Closes the underside of a robot's cast base. Sizes in mm from the turning axis, y to the rear.

- The opening has straight edges between (±282, ±120), (±142, 260) and (±75, -327), with corners rounded by 40. A flat rim surrounds it.
- The base's underside reaches to x = ±305 and to y = -350 in front.
- Four feet stand 8 proud of the rim. Each is a round-ended pad of radius 34, drawn from (±240, ±222) to (±182, ±280). Between the feet, the plate below rises 1.5 above their soles, so everything must fit in the remaining 6.5.
- A 28 thick cable bundle, 2.2 m long, lies on the cover in a spiral and slides as the robot turns.
- Water can run down the hollow axis onto the middle.
- 1,000 a year, removed only for cable work.

This is a lid that carries little more than a cable, in a gap of 6.5 mm. A flat 2 mm sheet of DC01 does it. Laser cutting makes outline and holes together, and powder coating protects it from the water and gives the cable a smooth bed.

The sheet laps the opening by about 20 mm at its ends and flanks. Its four slanting edges run parallel to the feet and clear them by just over 1 mm, which still leaves about 7 mm of lap there.

Eight 6.6 mm holes lie on the rim, two at each end and two on each flank, for M6 button-head screws. Sheet and head together take 2 + 3.3 = 5.3 mm, which leaves 1.2 mm above the plate.

A 10 mm hole in the middle drains what comes down the axis, so that the cable doesn't lie in water.

The model, in CadQuery:

```python
"""Base cover."""

import cadquery as cq


def mirrored(half):
    return half + [(-x, y) for x, y in half[::-1]]


CLEAR = {6: 6.6}
BASE_COVER, BASE_COVER_T = [(66, -346), (301, -111), (301, 111), (132, 280)], 2  # one half
BASE_COVER_R = 40
BASE_COVER_SCREWS = [(s * x, y) for s in (1, -1) for x, y in ((40, -337), (292, -85), (292, 85), (100, 270))]
DRAIN_D = 10

result = (
    cq.Workplane("XY")
    .polyline(mirrored(BASE_COVER))
    .close()
    .extrude(BASE_COVER_T)
    .edges("|Z")
    .fillet(BASE_COVER_R)
    .faces(">Z")
    .workplane(origin=(0, 0, 0))
    .pushPoints(BASE_COVER_SCREWS)
    .hole(CLEAR[6])
    .faces(">Z")
    .workplane(origin=(0, 0, 0))
    .hole(DRAIN_D)
)
```
